For larger pipes, a second wheel is mounted outboard of a pipe crawler's small wheel, which is brass, and this part joins the two. From the crawler's centre plane outward, the small wheel's rim ends at 43 mm. Its hub, 40.97 mm across, ends in a flat face at 52 mm with two M5 threads 32 mm apart, and a 20 mm boss goes on to 58 mm. On the boss lie a washer 16 mm across and a screw head 9.5 mm across, which ends at 63.3 mm. The large wheel's inner face stands at 65 mm and has a 20 mm centring bore, 4 mm deep; its two M5 screws pass through to the small wheel. They transmit 4.5 N m at peak. Crews fit it on site, in sewage, and 240 are made a year.

The joint must centre itself in dirty hands, so each end has a spigot fit and the wheel's own two screws do all the clamping. I turn it from aluminium bar and drill the two holes. Then it is anodised, 20 µm thick: wet with sewage against the brass wheel, bare aluminium corrodes, and the crust can jam a fit that has 0.03 mm of play. The coat itself can take up to 0.02 mm of that play, so the 41 mm bore and the 19.97 mm spigot are measured after it. Dirt can scratch it through, so crews must also grease both fits each time.

The inner end is a sleeve, 46 mm outside and 41 mm inside, that slips over the small wheel's hub. It stops at 43.3 mm, 0.3 mm short of the rim, so the hub seats on the flat face at 52 mm and nowhere else. The body between the two wheels is 13 mm thick. A 21 mm hollow clears boss and washer, and an 11 mm bore clears the screw's head.

Outside, a 19.97 mm spigot, 3 mm long, enters the large wheel and stops 1 mm short of the bore's floor. If friction gave no help, the peak torque would put 4.5 / 0.032 = 140 N across each M5 screw.

CAD program (OpenSCAD, mm):

```openscad
// Spacer hub.

$fn = 96;

CLEAR_M5 = 5.5;  // ISO 273
LEAD = 0.4;  // lead-in chamfer of bores and spigots
PLAY = 0.03;  // a spigot or journal is this much under its bore
SMALL_OUT = 43;
SMALL_HUB_D = 41;
SMALL_FACE = 52;
SMALL_BOSS_D = 20;
HUB_D = 46;
HUB_IN = SMALL_OUT + 0.3;
HUB_HOLLOW_END = 61.5;
HUB_BORE = 11;
HUB_SPIGOT_D = 20;
HUB_END = 68;
WHEEL_IN = 65;
WHEEL_SCREW_R = 16;
eps = 0.01;

function toward(a, b, distance) = a + (b - a) / norm(b - a) * distance;

// (radius, z) of a turned outline given as (diameter, z), or (diameter, z, chamfer) at a broken corner.
function corners(profile) =
    let (n = len(profile), points = [for (p = profile) [p[0] / 2, p[1]]])
    [
        for (k = [0 : n - 1])
            each len(profile[k]) > 2
                ? [for (j = [k + n - 1, k + 1]) toward(points[k], points[j % n], profile[k][2])]
                : [points[k]]
    ];

module turned(profile) {
    rotate_extrude()
        polygon(corners(profile));
}

WHEEL_SCREWS = [[-WHEEL_SCREW_R, 0], [WHEEL_SCREW_R, 0]];
SPACER_HUB = [  // finished sizes, measured over 0.02 of anodising
    [SMALL_HUB_D, HUB_IN, LEAD],
    [HUB_D, HUB_IN, 0.3],
    [HUB_D, WHEEL_IN, LEAD],
    [HUB_SPIGOT_D - PLAY, WHEEL_IN],
    [HUB_SPIGOT_D - PLAY, HUB_END, LEAD],
    [HUB_BORE, HUB_END],
    [HUB_BORE, HUB_HOLLOW_END],
    [SMALL_BOSS_D + 1, HUB_HOLLOW_END],
    [SMALL_BOSS_D + 1, SMALL_FACE, LEAD],
    [SMALL_HUB_D, SMALL_FACE],
];

difference() {
    turned(SPACER_HUB);
    for (p = WHEEL_SCREWS)
        translate([p[0], p[1], SMALL_FACE - eps])
            cylinder(d = CLEAR_M5, h = WHEEL_IN - SMALL_FACE + 2 * eps);
}
```
